A glass encoder disc, 38 mm across, 1 mm thick and with a 10 mm bore, has to be mounted on the rear end of a motor shaft at up to 5000 rpm. Heights start at the face of a shim, 8 x 14 mm, which lies on the bearing's inner ring; the mount's clamping force must pass through it to hold that ring. The shaft's stub is 7.99 mm thick, ends at 7.2 mm and has an M3 thread in its end. The disc's underside belongs at 8.15 mm, and its lines are read at 16 mm radius across a gap of 0.15 mm. It is shifted by up to 0.1 mm for centring before it is glued. A fixed floor with a 14 mm hole surrounds the mount low down, and a board with a 9 mm hole begins at 10.7 mm. Annual quantity: 30,000.

Wobble decides this piece. A tilt of 0.01 mm across an 18 mm seat becomes 0.018 mm across the 32 mm track, about an eighth of the reading gap. The hub's open end sets that tilt, as the screw draws it flat onto the shim, while the bore has 0.01 mm of play on the stub. So this end face, the bore and the disc seat are turned in one chucking, from 6061-T6 bar.

The hub is a cap over the stub. Its 8 mm bore is 7.5 mm deep and the stub ends at 7.2 mm. The 0.3 mm left over means that the screw pulls the hub onto the shim and never onto the shaft's end. The screw passes a 2 mm web with a 3.4 mm hole.

The barrel is 12 mm across, which leaves a 2 mm wall and 1 mm to the fixed floor. A flange 18 mm wide and 1.5 mm thick gives the glue a ring 4 mm wide under the disc. Above it a 9.8 mm spigot stands in the 10 mm glass bore and allows the 0.1 mm shift each way. The hub ends at 9.5 mm, 1.2 mm below the board.

CAD program (CadQuery, mm):

```python
"""Code hub. Origin at its open end, which the screw draws onto the shim and the rear bearing's inner ring."""

import cadquery as cq

LEAD_IN = 0.3
CLEAR = {2: 2.4, 2.5: 2.9, 3: 3.4}
REAR_BEARING, REAR_BEARING_Z = (10, 26, 8), 126  # 6000, located both ways
REAR_BOSS_Z = REAR_BEARING_Z + REAR_BEARING[2]
STUB_D = 8
SHAFT_END_Z = 141.7
BASE_H = 11.2
RECEIVER_T = 0.9
RETICLE_T = 0.5
READ_GAP = 0.15
BOARD_Z = REAR_BOSS_Z + BASE_H
SHIM_T = 0.5
CODE_ID = 10
CODE_T = 1
CODE_SHIFT = 0.1
CODE_Z = BOARD_Z - RECEIVER_T - RETICLE_T - READ_GAP - CODE_T
CODE_HUB_D, CODE_HUB_Z, CODE_FLANGE_D, CODE_FLANGE_T, CODE_WEB, CODE_DRAW = 12, REAR_BOSS_Z + SHIM_T, 18, 1.5, 2, 0.3
CODE_WEB_Z = SHAFT_END_Z + CODE_DRAW

c, seat, end = LEAD_IN, CODE_Z - CODE_HUB_Z, CODE_WEB_Z - CODE_HUB_Z
bore, spigot, top = STUB_D / 2, CODE_ID / 2 - CODE_SHIFT, end + CODE_WEB
hub = (
    cq.Workplane("XZ")
    .polyline([(bore + c, 0), (CODE_HUB_D / 2, 0), (CODE_HUB_D / 2, seat - CODE_FLANGE_T), (CODE_FLANGE_D / 2, seat - CODE_FLANGE_T),
               (CODE_FLANGE_D / 2, seat), (spigot, seat), (spigot, top - c), (spigot - c, top), (CLEAR[3] / 2, top),
               (CLEAR[3] / 2, end), (bore, end), (bore, c)])
    .close()
    .revolve(360, (0, 0, 0), (0, 1, 0))
)

result = hub
```
